- One of three, 120° apart, that carry a lampshade's bottom ring from its central fitter.
- Datum: shade axis, z up from the shade's lower edge.
- The fitter is a flat steel washer, 41 mm bore and 62 mm outside, with its underside at z = 23.4.
- A bulb holder's flange, 46 mm across, sits directly under the fitter and must stay free.
- The ring is 3 mm steel wire, on a radius of 83.2 mm at z = 1.8.
- Load: a hand's 40 N on the head, shared by three, though one may briefly take it all.
- White like the frame; it is seen from below. 60,000 a year.

A wire with one bend is the simplest thing that joins a high fitter to a low ring. It starts 24.5 mm from the axis, 1.5 mm clear of the holder's flange, and lies 6.5 mm under the fitter for a resistance weld. It runs out level, bends on a 6 mm radius and drops at 45° to butt on the ring.

I use 4 mm structural steel wire (S355). From the fitter's edge to the ring is 52 mm, so a third of the load gives about 110 MPa. The whole 40 N on one spoke gives 330, just under the yield of 355. A 3 mm wire would see nearly 800 and bend.

The spokes are welded to fitter and ring, and the frame is then coated white in one piece.

CAD program (CadQuery, mm):

```python
"""Spoke. Origin on the shade axis, level with the middle of the wire's flat run: 21.4 mm above the shade's lower edge. z is up."""

from math import cos, radians, sin, tan
import cadquery as cq

POST_L = 29
CUP_T = 1
LOCK_T = 0.9
HOLDER_FLANGE_Z = 32
SHADE_BOTTOM_D = 170
SHADE_Z = 25  # shade's lower edge above the middle of the post, from which HOLDER_Z counts too
RING_WIRE = 3
TAPE_T = 0.3
SPOKE_WIRE = 4
SPOKE_START = 24.5
SPOKE_SLOPE = 45
SPOKE_BEND = 6
HOLDER_Z = POST_L / 2 + CUP_T + LOCK_T
FITTER_Z = HOLDER_Z + HOLDER_FLANGE_Z
HEM_R = RING_WIRE / 2 + TAPE_T
BOTTOM_RING = cq.Vector(SHADE_BOTTOM_D / 2 - HEM_R, HEM_R)  # middle of the wire: radius, height
SPOKE_DROP = FITTER_Z - SPOKE_WIRE / 2 - SHADE_Z - BOTTOM_RING.y
SPOKE_KNEE = BOTTOM_RING.x - SPOKE_DROP / tan(radians(SPOKE_SLOPE))
SPOKE_LEG = SPOKE_DROP / sin(radians(SPOKE_SLOPE)) - RING_WIRE / 2

slope = radians(SPOKE_SLOPE)
end = (SPOKE_KNEE + SPOKE_LEG * cos(slope), -SPOKE_LEG * sin(slope))
setback = SPOKE_BEND * tan(slope / 2)  # from the knee to each end of the bend
path = (
    cq.Workplane("XZ")
    .moveTo(SPOKE_START, 0)
    .lineTo(SPOKE_KNEE - setback, 0)
    .tangentArcPoint(
        (SPOKE_KNEE + setback * cos(slope), -setback * sin(slope)), relative=False
    )
    .lineTo(*end)
)

result = (
    cq.Workplane("YZ", origin=(SPOKE_START, 0, 0))
    .circle(SPOKE_WIRE / 2)
    .sweep(path)
)
```
